The fixed base of a welding robot carries the turning waist and houses its cables. Datum: turning axis on the mounting face; x rearward, z up; mm.

- Mounting: on a pedestal's top plate, 360 square with a 140 hole, both centred on the axis; M16 at (±135, ±135), 12 mm dowels at (100, 145), (−100, −135).
- Reducer: 148 mm face at z = 90, six M14 from below at (±28, ±40), (0, ±43), M10 grease drain between.
- Waist: underside z = 203; V-ring seated on 300 diameter, z = 195; its stop buffer sweeps radius 160 to 200, down to z = 164.
- Two 36 mm cable chains: radius 125, z = 16.5 to 197.5; M5 anchor screws at radius 98, 8 either side of ±44°.
- Stop finger: 24 wide, underside z = 178, M8 at x = 236, 262; 5.8 kN sideways at x = 177.
- Connector panel: face x = 288, M5 at y = ±46, ±138, z = 18, 142.
- Gauge pin: 8 mm, radius 167, 20°, z = 160.
- Earth screws: M5 inside, M6 outside.
- 2270 N m tilt; IP54; 500 yearly.

Tilt, a ring of rolling cables and a rear connector box call for one stiff hollow body, so I cast it in ductile iron in sand, with cores, and mill the seats.

A pillar of 80 mm radius carries the reducer. It is hollow from below up to z = 66, which leaves 24 mm of iron under the reducer's face and room for the M14 heads. Round it lies the chains' ring: they reach radius 143, and the drum's wall, 8 mm thick, stands at 150 inside by the floor and 146 at the top. The floor is 16 mm, deep enough for M5 threads, and the foot 22 mm.

The drum opens behind into a box 160 mm high, which widens to the panel's window. On the box two cast cheeks make a keyway for the stop finger, so that the side force doesn't fall on its screws. The finger then bends before the casting breaks.

The box's floor has a drain at x = 210. An outside pad takes the earth lead.

The model, in build123d:

```python
"""Base."""

import math
from dataclasses import dataclass
from functools import cache
from build123d import *

PITCH = {3: 0.5, 4: 0.7, 5: 0.8, 6: 1, 8: 1.25, 10: 1.5, 12: 1.75, 14: 2, 16: 2, 25: 1.5}
CLEAR = {3: 3.4, 4: 4.5, 5: 5.5, 6: 6.6, 8: 9, 10: 11, 12: 13.5, 14: 15.5, 16: 18}
STOCK = 3  # left on cast faces for machining
LEAD_IN = 0.5
ZERO_PIN = 8
CENTRE = (0, 0)


def spot(way, level, u=0, v=0):
    return Vector({"X": (level, u, v), "Y": (u, level, v), "Z": (u, v, level)}[way[1]])


def sign(way):
    return 1 if way[0] == "+" else -1


def out(way):
    return spot(way, sign(way))


def on(way, level, at=CENTRE, turn=0):
    """The place of a piece whose z points that way."""
    return Plane(spot(way, level, *at), spot(way, 0, 1, 0), out(way)).location * Rot(0, 0, turn)


def polar(r, angle, at=CENTRE):
    return at[0] + r * math.cos(math.radians(angle)), at[1] + r * math.sin(math.radians(angle))


def ring(d, count, first=0, at=CENTRE):
    return [polar(d / 2, first + 360 * k / count, at) for k in range(count)]


def grid(du, dv, at=CENTRE):
    return [(at[0] + a * du / 2, at[1] + b * dv / 2) for a, b in ((-1, -1), (1, -1), (1, 1), (-1, 1))]


def disc(d, at=CENTRE):
    return [(*at, d / 2)]


def rect(u0, u1, v0, v1, r=0):
    return [(u0 + r, v0 + r, r), (u1 - r, v0 + r, r), (u1 - r, v1 - r, r), (u0 + r, v1 - r, r)]


def oblong(du, dv, r=0, at=CENTRE):
    return rect(at[0] - du / 2, at[0] + du / 2, at[1] - dv / 2, at[1] + dv / 2, r)


def slot(a, b, width):
    return [(*a, width / 2), (*b, width / 2)]


def corners(points):
    """The outline of a polygon whose corners (u, v) or (u, v, r) are rounded."""
    if sum(a[0] * b[1] - a[1] * b[0] for a, b in zip(points, points[1:] + points[:1])) < 0:
        points = points[::-1]
    circles = []
    for before, (u, v, *r), after in zip(points[-1:] + points[:-1], points, points[1:] + points[:1]):
        a, b = (Vector(p[0] - u, p[1] - v).normalized() for p in (before, after))
        r = r[0] if r else 0
        shift = (a + b) * (r / abs(b.cross(a).Z)) if r else Vector()
        circles.append((u + shift.X, v + shift.Y, math.copysign(r, b.cross(a).Z)))
    return circles


def inset(outline, by):
    return [(u, v, r - by) for u, v, r in outline]


def sketch(outline, way="+Z", level=0):
    if len(outline) == 1:
        return Face(Wire.make_circle(outline[0][2], Plane(on(way, level, outline[0][:2]))))
    normals = [math.degrees(math.atan2(b[1] - a[1], b[0] - a[0]) - math.acos((a[2] - b[2]) / math.dist(a[:2], b[:2]))) for a, b in zip(outline, outline[1:] + outline[:1])]
    point = lambda c, angle: spot(way, level, *polar(c[2], angle, c[:2]))
    edges = []
    for k, c in enumerate(outline):
        first, last = normals[k - 1], normals[k]
        if abs(c[2]) > 1e-9:
            sweep = (last - first) % 360 if c[2] > 0 else -((first - last) % 360)
            edges.append(Edge.make_three_point_arc(point(c, first), point(c, first + sweep / 2), point(c, last)))
        edges.append(Edge.make_line(point(c, last), point(outline[(k + 1) % len(outline)], last)))
    return Face(Wire(edges))


def prism(way, outline, start, end, mode=Mode.ADD):
    """Extrudes an outline between two levels."""
    return extrude(sketch(outline, way, start), abs(end - start), dir=spot(way, end - start).normalized(), mode=mode)


def rods(way, points, d, start, end, mode=Mode.ADD):
    return extrude([sketch(disc(d, p), way, start) for p in points], abs(end - start), dir=spot(way, end - start).normalized(), mode=mode)


def drafted(way, outline, levels, edge=0, first_edge=0):
    """A loft through (level, inset) of one outline; the edges of its last and first face may be rounded."""
    with BuildPart() as p:
        loft([sketch(inset(outline, by), way, level) for level, by in levels], ruled=True)
        for r, (level, _) in ((edge, levels[-1]), (first_edge, levels[0])):
            if r:
                fillet(p.edges().filter_by_position(getattr(Axis, way[1]), level - 0.01, level + 0.01), r)
    return p.part


def spun(profile, way="+Z", at=CENTRE, mode=Mode.ADD):
    """Revolves a profile of (radius, level) or (radius, level, corner radius) about the axis through at."""
    place = on("+" + way[1], 0, at)
    return revolve(place * sketch(corners(list(profile)), "+Y"), Axis(place.position, out("+" + way[1])), mode=mode)


@dataclass
class Pocket:
    """All inside the outline is milled away from top down to floor. Kinds: face (open), pocket, seat (a fit, with a lead-in), fit (the lead-in is on its mate)."""
    name: str
    way: str
    outline: list
    top: float
    floor: float
    kind: str = "pocket"
    line_bored: bool = False  # finished from the far side, in line with the seat that faces it


@dataclass
class BackFace:
    """A land on the far side of a wall, cut through the wall's bore."""
    name: str
    way: str
    at: tuple
    d: float
    level: float
    bore: float
    cutter: float


@dataclass
class Track:
    """A ring as wide as the cutter, milled round the axis from top down to floor."""
    name: str
    way: str
    inside: float
    width: float
    top: float
    floor: float


@dataclass
class Holes:
    """Kinds: drill, ream, tap (depth is the thread's), flat (a counterbore)."""
    name: str
    way: str
    points: list
    level: float
    d: float
    depth: float
    kind: str = "drill"
    through: bool = False
    tip: int = 140  # carbide on the mill; 118 on the drill press

    @property
    def cone(self):
        return self.core / 2 / math.tan(math.radians(self.tip / 2))

    @property
    def core(self):
        return {"tap": round((self.d - PITCH.get(self.d, 0)) * 10 + 0.01) / 10, "ream": self.d - 0.2}.get(self.kind, self.d)

    @property
    def drilled(self):
        return self.depth + (0 if self.through else {"tap": 3 * PITCH.get(self.d, 0), "ream": self.tip == 140}.get(self.kind, 0))


def tapped(name, way, points, level, d, depth, through=False):
    return Holes(name, way, points, level, d, depth, "tap", through)


def cleared(name, way, points, level, screw, depth):
    return Holes(name, way, points, level, CLEAR[screw], depth, through=True)


def faced(name, way, outline, level, stock=STOCK):
    return Pocket(name, way, outline, level + sign(way) * (stock + 0.5), level, "face")


def hole_shape(h):
    r, core, tip = h.d / 2, h.core / 2, -h.drilled - h.cone
    if h.through or h.kind == "flat":
        profile = [(0, 0), (r, 0), (r, -h.depth), (0, -h.depth)]
    else:
        profile = list(dict.fromkeys([(0, 0), (r, 0), (r, -h.depth), (core, -h.depth), (core, -h.drilled), (0, tip)]))
    return Solid.revolve(sketch(corners(profile), "+Y"), 360, Axis.Z)


def machine(cuts):
    """Takes the milled and drilled features off the part that is being built."""
    for c in cuts:
        s = sign(c.way)
        if isinstance(c, Holes):
            shape = hole_shape(c)
            add([shape.moved(on(c.way, c.level, p)) for p in c.points], mode=Mode.SUBTRACT)
        elif isinstance(c, BackFace):
            prism(c.way, disc(c.d, c.at), c.level, c.level - s * (STOCK + 1), Mode.SUBTRACT)
        elif isinstance(c, Track):
            spun([(c.inside / 2, c.top), (c.inside / 2 + c.width, c.top), (c.inside / 2 + c.width, c.floor), (c.inside / 2, c.floor)], c.way, mode=Mode.SUBTRACT)
        elif c.kind == "seat":
            u, v, r = c.outline[0]
            spun([(0, c.top), (r + LEAD_IN, c.top), (r, c.top - s * LEAD_IN), (r, c.floor), (0, c.floor)], c.way, (u, v), Mode.SUBTRACT)
        else:
            prism(c.way, c.outline, c.top, c.floor, Mode.SUBTRACT)


@dataclass(frozen=True)
class Cycloid:
    """A two-stage cycloidal reducer. In its own frame its case seats on z = 0, the motor is below and the carrier's face at z = 50; on the base it stands upside down."""
    d: float
    pilot: float
    pilot_l: float
    circle: float
    screw: int
    flange: float
    carrier: float
    out_screw: int
    out_holes: tuple
    face_ring: float  # bore of the O-ring in the carrier's face, between the grease and the screws

    def holes(self, at=CENTRE):
        return ring(self.circle, 16, 11.25, at)

    def carrier_holes(self, at=CENTRE):
        return [(at[0] + u, at[1] + v) for u, v in self.out_holes]


CARRIER_SEAT = 4
REDUCER_1 = Cycloid(208, 176, 22, 192, 8, 24, 148, 14, (*grid(56, 80), (0, 43), (0, -43)), 56)
BASE_BOLTS = grid(270, 270)
BASE_DOWELS = [(100, 145), (-100, -135)]
BASE_HALF, BASE_BACK, BASE_H, FOOT_T = 160, 288, 200, 22
DRUM_R, DRUM_LEAN, BASE_WALL, BASE_FLOOR = 158, 4, 8, 16
BOX_H, BOX_NECK = 160, 97
BOX = corners([(100, -BOX_NECK, 14), (192, -BOX_NECK, 14), (228, 1 - BASE_HALF, 14), (BASE_BACK + 5, 1 - BASE_HALF, 14), (BASE_BACK + 5, BASE_HALF - 1, 14), (228, BASE_HALF - 1, 14), (192, BOX_NECK, 14), (100, BOX_NECK, 14)])
PILLAR_Z, PILLAR_R, PILLAR_CEILING = 90, 80, 66
PANEL_Z = 80
PANEL_WINDOW = oblong(260, 108, 14, (0, PANEL_Z))
PANEL_SCREWS = [*grid(276, 124, (0, PANEL_Z)), *grid(92, 124, (0, PANEL_Z))]
STOP_Z = BOX_H + 18
STOP_W = 24
STOP_SCREWS = [(236, 0), (262, 0)]
STOP_PAD, STOP_CHEEK = rect(214, 280, -32, 32, 8), STOP_Z + 16
V_RING, V_RING_Z = 300, BASE_H - 5  # closes the gap under the waist
ZERO_1 = polar(167, 20)
EARTH_PAD, EARTH_PAD_Z = (168, 145), FOOT_T + 5  # for the cell's earth lead
BOX_FLOOR, BASE_EARTH, BASE_DRAIN, DRAIN_SEAT = BASE_FLOOR - 1, (122, 0), (210, 0), 5  # the box's floor lies 1 below the drum's, and its drain is behind the pedestal's plate
CHAIN_R = 125
CHAIN_FOOT = 44
ANCHOR_HOLES = [(CHAIN_R - 27, -8), (CHAIN_R - 27, 8)]
ANCHOR_SCREWS = [polar(v, side * CHAIN_FOOT + 90, polar(u, side * CHAIN_FOOT)) for side in (1, -1) for u, v in ANCHOR_HOLES]
BASE_CUTS = [
    faced("mounting face", "-Z", rect(-BASE_HALF - 5, BASE_BACK + 11, -BASE_HALF - 5, BASE_HALF + 5, 5), 0),
    Pocket("seat of the carrier screws", "-Z", disc(124), PILLAR_CEILING - STOCK - 0.5, PILLAR_CEILING),
    Holes("base bolts", "-Z", BASE_BOLTS, 0, 18, FOOT_T + 1, through=True),
    Holes("dowels", "-Z", BASE_DOWELS, 0, 12, 16, "ream"),
    cleared("carrier screws", "-Z", REDUCER_1.carrier_holes(), PILLAR_CEILING, 14, PILLAR_Z - PILLAR_CEILING + 8),
    tapped("grease drain", "-Z", [CENTRE], PILLAR_CEILING, 10, PILLAR_Z - PILLAR_CEILING + 8, True),
    tapped("earth screw and chain anchors", "-Z", [BASE_EARTH, *ANCHOR_SCREWS], 0, 5, BASE_FLOOR, True),
    Holes("seat of the drain", "-Z", [BASE_DRAIN], 0, 20, DRAIN_SEAT, "flat"),
    tapped("drain", "-Z", [BASE_DRAIN], DRAIN_SEAT, 10, BOX_FLOOR - DRAIN_SEAT, True),
    faced("rim", "+Z", disc(2 * DRUM_R + 6), BASE_H),
    Pocket("top of the pillar", "+Z", disc(2 * PILLAR_R + 8), PILLAR_Z + CARRIER_SEAT + STOCK + 0.5, PILLAR_Z + CARRIER_SEAT),
    Pocket("seat of reducer 1", "+Z", disc(REDUCER_1.carrier), PILLAR_Z + CARRIER_SEAT, PILLAR_Z, "seat"),
    Track("seat of the V-ring", "+Z", V_RING, 10, BASE_H, V_RING_Z),
    Pocket("keyway of the stop", "+Z", slot((204, 0), (290, 0), STOP_W + 0.3), STOP_CHEEK + 0.5, STOP_Z),
    tapped("stop screws", "+Z", STOP_SCREWS, STOP_Z, 8, 17),
    Holes("zero pin", "+Z", [ZERO_1], BOX_H, ZERO_PIN, 10, "ream"),
    Pocket("face of the earth pad", "+Z", oblong(32, 32, 11, EARTH_PAD), EARTH_PAD_Z + STOCK + 0.5, EARTH_PAD_Z),
    tapped("earth pad", "+Z", [EARTH_PAD], EARTH_PAD_Z, 6, 12),
    faced("panel face", "+X", rect(-BASE_HALF - 5, BASE_HALF + 5, -8, BOX_H + 5, 5), BASE_BACK, 6),
    tapped("panel screws", "+X", PANEL_SCREWS, BASE_BACK, 5, 10),
]


@cache
def base_outside():
    with BuildPart() as p:
        add(drafted("+Z", rect(-BASE_HALF, BASE_BACK + 6, -BASE_HALF, BASE_HALF, 14), [(-STOCK, 0), (FOOT_T, 0.6)], 2))
        spun([(0, 0), (DRUM_R, 0), (DRUM_R - DRUM_LEAN, BASE_H + STOCK), (0, BASE_H + STOCK)])
        add(drafted("+Z", BOX, [(0, 0), (BOX_H, 3.2)], 6))
        add(drafted("+Z", STOP_PAD, [(BOX_H - 4, -1), (STOP_CHEEK, 0)], 3))
        add(drafted("+Z", oblong(24, 24, 3, EARTH_PAD), [(FOOT_T - 2, -0.3), (EARTH_PAD_Z + STOCK, 0)]))
    return p.part


@cache
def base_rooms():
    inner, top = DRUM_R - BASE_WALL, PILLAR_Z + CARRIER_SEAT + STOCK
    with BuildPart() as p:
        spun([(0, top), (PILLAR_R, top), (PILLAR_R + 2, BASE_FLOOR, 6), (inner, BASE_FLOOR, 6), (inner - DRUM_LEAN - 0.3, BASE_H + 25), (0, BASE_H + 25)])  # the harness loops in this ring
        add(drafted("+Z", corners([(104, -88, 6), (197, -88, 20), (233, -149, 6), (BASE_BACK - 15, -149, 6), (BASE_BACK - 15, 149, 6), (233, 149, 6), (197, 88, 20), (104, 88, 6)]), [(BOX_FLOOR, 0), (BOX_H - BASE_WALL, 2)], 3, 3))
        rods("+Z", [ZERO_1], 20, BOX_H - 18, BOX_H, Mode.SUBTRACT)
        prism("+X", PANEL_WINDOW, BASE_BACK - 25, BASE_BACK + 30)
        spun([(0, -25), (PILLAR_R - 11, -25), (PILLAR_R - 14, PILLAR_CEILING - STOCK, 3), (0, PILLAR_CEILING - STOCK)])
    return p.part


with BuildPart() as p:
    add(base_outside())
    add(base_rooms(), mode=Mode.SUBTRACT)
    machine(BASE_CUTS)

result = p.part
```
